- Carries the bristles of a floor scrubber's brush and passes water down to them. Heights are above the floor, radii from the brush's axis.
- Drive hub: neck of radius 30.5 mm; flange above, underside at 39 mm, out to radius 48. Three lugs at 120 degrees, 16 mm wide, reach radius 38; their tops are at 35.1 mm, their undersides at 32.1.
- The cleaner fits and removes the disc by hand, without tools. It must not drop off when the machine is lifted.
- Tufted PP ring beneath, welded on: radius 100 to 139 mm, 4 mm thick, top at 36 mm.
- Water drips from above at radius 56 mm.
- Loads: 4.6 N·m at 350 rpm, either way round; about 100 N standing weight, also for months in store.
- Fixed guards lie above the rim at 43 mm, and screw heads outside radius 144 mm.
- Wet, with detergent. 8,000 a year.

Months of standing weight are the hard part, since a plastic plate dishes slowly. The plate is only 3 mm thick, so 24 ribs, 20 mm deep, run between two rings inside the tufts. They end 16 mm above the floor. The rim has 4 mm to rise before it meets the guards; creep is to be tested.

The disc is injection moulded in unfilled PP, which resists detergent and moulds flat. Its radius is 142 mm, and a skirt round the edge locates the tufted ring.

Three gaps, 18 mm wide, pass the lugs. A turn of about 42 degrees brings them under the plate and against stops that drive the disc either way. The lugs have 0.9 mm of height to spare, and ramps 0.6 mm high lie behind them, so a lifted disc does not turn itself loose.

Twenty-four 9 mm holes at radius 63 mm, one between each two ribs, let the water through, and a 4 mm dam keeps it from running to the rim. At 350 rpm the water is thrown outward with 9 times its weight, so it stands less than 0.5 mm thick against the dam before it spills over. The holes therefore open under the dam's inner face. At radius 56 mm, where the water lands, they would end 5.3 mm short of the dam, and most of the water would get to the rim all the same. Six would leave 62 mm of dam from one hole to the next, where the water would still spill over; 24 leave 10 mm. The creep test is to be made with these holes.

The model, in CadQuery:

```python
"""Brush disc."""

import math
import cadquery as cq

SIDES = (1, -1)
PLATE = 3
DISC_R = 142
DISC_Z = 28
DISC_TOP = 39
HUB_R, LUG_R, LUG_W, LOCK_TURN, HOLE_R, RIB_R, RIB_Z = 30.5, 38, 16, 42, 63, 99.5, 16

under = DISC_TOP - PLATE


def block(x0, x1, width, z1, draft=1, y=0):
    """A drafted block that narrows from the plate's underside to z1."""
    taper = (under - z1) * math.tan(math.radians(draft))
    return (
        cq.Workplane("XY", origin=((x0 + x1) / 2, y, under))
        .rect(x1 - x0, width)
        .workplane(offset=z1 - under)
        .rect(x1 - x0 - 2 * taper, width - 2 * taper)
        .loft(ruled=True)
    )


def turn(body, angle):
    return body.rotate((0, 0, 0), (0, 0, 1), angle)


disc = (
    cq.Workplane("XZ")
    .polyline([
        (HUB_R + 0.3, under), (LUG_R + 2, under), (LUG_R + 2.2, RIB_Z), (LUG_R + 4.8, RIB_Z), (LUG_R + 5, under),
        (RIB_R - 2.4, under), (RIB_R - 2.2, RIB_Z), (RIB_R - 0.2, RIB_Z), (RIB_R, under),
        (DISC_R - 3, under), (DISC_R - 2.8, DISC_Z), (DISC_R, DISC_Z), (DISC_R - 0.3, DISC_TOP),
        (68, DISC_TOP), (67.8, 43), (66, 43), (65.8, DISC_TOP), (HUB_R + 0.3, DISC_TOP),
    ])
    .close()
    .revolve(360, (0, 0, 0), (0, 1, 0))
    .edges("%CIRCLE")
    .edges(cq.selectors.RadiusNthSelector(-2))  # the rim's top edge
    .fillet(3)
)

# deep ribs between two rings bear the standing machine against dishing
rib = block(LUG_R + 3, RIB_R - 1, 2.2, RIB_Z, 0.75)
for k in range(24):
    disc = disc.union(turn(rib, 7.5 + 15 * k))

# bayonet: a gap for each lug, and a stop under the ledge that drives it either way
gap = cq.Workplane("XY", origin=(20, 0, under)).box(LUG_R + 1 - 20, LUG_W + 2, PLATE, centered=(False, True, False))
stop = block(HUB_R + 1, LUG_R + 3, 3, 31)
for angle in (0, 120, 240):
    disc = disc.cut(turn(gap, angle)).union(turn(stop, angle + 60))
    for s in SIDES:  # off the floor, the disc hangs with these ramps behind the lugs
        ramp = block(HUB_R + 1, LUG_R, 2.4, under - 0.6, 45, y=-s * (LUG_W / 2 + 1.5))
        disc = disc.union(turn(ramp, angle + s * LOCK_TURN))

# water holes between the ribs; they open under the dam's inner face, where the spinning water stands
holes = cq.Workplane("XY", origin=(0, 0, under)).polarArray(HOLE_R, 0, 360, 24).circle(9 / 2).extrude(PLATE)
disc = disc.cut(holes)

result = disc
```
